A servo motor sticks out of the round opening in a robot's elbow. It needs a cover that keeps out dust, weld spatter and oil mist, survives knocks, and comes off for service.

Measured from the motor's axis and the housing's flange face:
- Flange: outer radius 86 mm, opening radius 71 mm.
- Four M5 threads, 12 mm deep, at radius 78 mm, 90° apart.
- A flat gasket lies between, 0.8 mm thick when squeezed.
- The motor is 80 mm square and ends 14 mm beyond the face.
- Its signal plug reaches 64 mm out toward one of the screws, and 9 mm beyond the face.
- Screw heads must not stand out where cables or sleeves could catch.

Volume: 300 a year.

The cover is a shallow dish with four solid screw places. Sand casting in aluminium A356 forms both at once, and 300 a year suits a simple pattern.

It is 23 mm deep with a 4.5 mm end wall. With the gasket that leaves 5.3 mm behind the motor. Beyond a nearly straight rim, 7 mm high and 86 mm in radius, the side slopes toward a face of 63 mm radius. The slope gives generous draft and sheds dirt, and the edges are rounded by 12 and 4 mm.

Each screw has a boss inside. The bosses reach in to radius 66.5 mm at the rim. Straight sides would tear the sand, so they taper by 1.5°, from 13.5 mm radius at the rim to 14 mm at their root; that clears the plug by at least 2.2 mm. From outside, 18 mm recesses are bored down to a 4 mm seat, so the heads lie wholly below the slope: their tops are 9 mm from the rim face, and the slope at their outer edge is 9.8 mm high. A 6 mm seat would leave them 1.2 mm proud there, and a 4.5 mm seat would sink them by only 0.3 mm, which a sand casting can't be trusted to hold. Screws 16 mm long reach 11.2 mm into the 12 mm threads. The recesses lie 2 mm further out than the screws and run out through the rim.

The casting is milled from two sides: the rim flat for the gasket with its 5.5 mm holes, then the recesses. It is painted.

CAD program (OpenSCAD, mm):

```openscad
// Elbow cover. Y is the motor's axis; the milled rim lies at y = -112, and the dish reaches out to y = -135.

$fn = 192;

ELBOW_R = 87;
ELBOW_NEAR = -112;
CAP_FACE_Y = -135;
CAP_FACE_R = 63;
CAP_WALL = 4.5;
CAP_SCREW_R = 78;
CAP_SCREW_CLEAR = 5.5;
CAP_SEAT = 4;  // sinks the screw heads below the slope
CAP_RECESS_R = CAP_SCREW_R + 2;
CAP_RECESS_D = 18;
rim = ELBOW_NEAR + 2;  // as cast, with 2 mm to mill off
eps = 0.01;

// The arc that rounds corner p between its neighbours a and b, in a clockwise outline.
function fillet(a, p, b, r, steps = 16) =
    let (
        u = (a - p) / norm(a - p),
        v = (b - p) / norm(b - p),
        half = acos(u * v) / 2,
        c = p + (u + v) / norm(u + v) * r / sin(half),
        from = p + u * r / tan(half) - c,
        to = p + v * r / tan(half) - c,
        start = atan2(from.y, from.x),
        end = atan2(to.y, to.x)
    )
    [for (i = [0:steps]) let (t = start + (end - start) * i / steps) c + r * [cos(t), sin(t)]];

// Four evenly spaced places on a circle.
module ring(r) {
    for (angle = [0:90:270])
        rotate(angle) translate([r, 0, 0]) children();
}

// The parts below are turned about z; their heights are the robot's y.
module elbow_cover_outside() {
    top = [ELBOW_R - 1, rim];
    edge = [ELBOW_R - 1.3, ELBOW_NEAR - 7];
    face = [CAP_FACE_R, CAP_FACE_Y];
    rotate_extrude()
        polygon(concat(
            [[0, rim], top],
            fillet(top, edge, face, 4),
            fillet(edge, face, [0, CAP_FACE_Y], 12),
            [[0, CAP_FACE_Y]]
        ));
}

module elbow_cover_core() {
    difference() {
        rotate_extrude()
            polygon([
                [0, rim + 16],
                [ELBOW_R - 8, rim + 16],
                [ELBOW_R - 7, rim],
                [ELBOW_R - 7.5, rim - 8],
                [CAP_FACE_R - 1, CAP_FACE_Y + CAP_WALL + 1],
                [CAP_FACE_R - 5, CAP_FACE_Y + CAP_WALL],
                [0, CAP_FACE_Y + CAP_WALL]
            ]);
        // the bosses widen from the rim inward, for draft
        ring(CAP_RECESS_R)
            rotate_extrude()
                polygon([
                    [0, CAP_FACE_Y],
                    [13.5 + (rim - CAP_FACE_Y) * tan(1.5), CAP_FACE_Y],
                    [13.5, rim],
                    [14.3, rim + 25],
                    [0, rim + 25]
                ]);
    }
}

rotate([-90, 0, 0])
    difference() {
        elbow_cover_outside();
        elbow_cover_core();

        // the rim
        translate([-90, -90, ELBOW_NEAR]) cube([180, 180, 3]);

        // screw holes
        ring(CAP_SCREW_R)
            translate([0, 0, ELBOW_NEAR - CAP_SEAT - 2])
                cylinder(d = CAP_SCREW_CLEAR, h = CAP_SEAT + 2.5);

        // screw recesses
        ring(CAP_RECESS_R)
            translate([0, 0, ELBOW_NEAR - CAP_SEAT - 14 - eps])
                cylinder(d = CAP_RECESS_D, h = 14 + eps);
    }
```
